A motor, 364 mm in diameter where it enters the belt guard, slides along a slot in the guard's back to tension the belts, and this part has to keep the slot covered. From the motor's axis in its starting position, measured along the slot and square to it, the slot is 372 mm wide with its end centres 50 mm forward and 30 mm rearward, and the back has two 5.5 mm holes 80 mm to either side and 212 mm below. In service the motor stands between that position and 30 mm rearward, and goes further forward only with the guard off; the guard's top sheet passes 197 mm above the axis, closing in by 2.5 degrees toward the front, and the slot falls rearward at 22.5 degrees toward an upright wall 265 mm behind the axis. Forty a year, in dust.

A fixed cover cannot close a slot through which the motor moves, so this one travels with it. It is a flat 3 mm sheet of S235, laser-cut and painted. Its 368 mm hole leaves 2 mm round the motor, which pushes the sheet along. Two slots, 5.5 mm wide with 80 mm between end centres, ride on screws in the back's holes and allow the whole travel.

The sheet reaches 270 mm forward. With the motor 30 mm rearward that is 240 mm, and the slot ends at 50 + 186 = 236 mm, so 4 mm of lap remains. Rearward it reaches 238 mm, 22 mm past the slot in the starting position.

The upper corners have a radius of 192 mm, 6 mm more than the slot's ends. They keep the lap and still pass just under the sloping top sheet, where a square front corner would strike it. A square rear corner would strike the upright wall. The lower edge lies at 230 mm, to hold the two slots.

The model, in CadQuery:

```python
"""Guard shield. Slides with the motor over the slot in the guard's back."""

import cadquery as cq


def about(datum, points):
    return [(p[0] - datum[0], p[1] - datum[1], *p[2:]) for p in points]


def grid(xs, ys):
    return [(x, y) for x in xs for y in ys]


CLEAR = {4: 4.5, 5: 5.5, 6: 6.6, 8: 9, 10: 11, 12: 13.5, 16: 17.5}  # ISO 273, medium
GUARD_T = 3
MOTOR_HOLE_D, MOTOR_TRAVEL, TAKE_UP = 372, 80, 30  # the rest of the travel lets the belts be laid in
SHIELD, SHIELD_SCREWS = (-270, 238, -230, 192), grid((-80, 80), (-212,))

front, rear, low, high = SHIELD
shield = (
    cq.Workplane("XY")
    .box(rear - front, high - low, GUARD_T, centered=False)
    .translate((front, low, 0))
    .edges("|Z").edges("<Y").fillet(100)
    .edges("|Z").edges(">Y").fillet(high)
)
openings = (
    cq.Workplane("XY")
    .circle(MOTOR_HOLE_D / 2 - 2)
    .pushPoints(about((TAKE_UP - MOTOR_TRAVEL / 2, 0), SHIELD_SCREWS))
    .slot2D(MOTOR_TRAVEL + CLEAR[5], CLEAR[5])
    .extrude(GUARD_T)
)

result = shield.cut(openings)
```
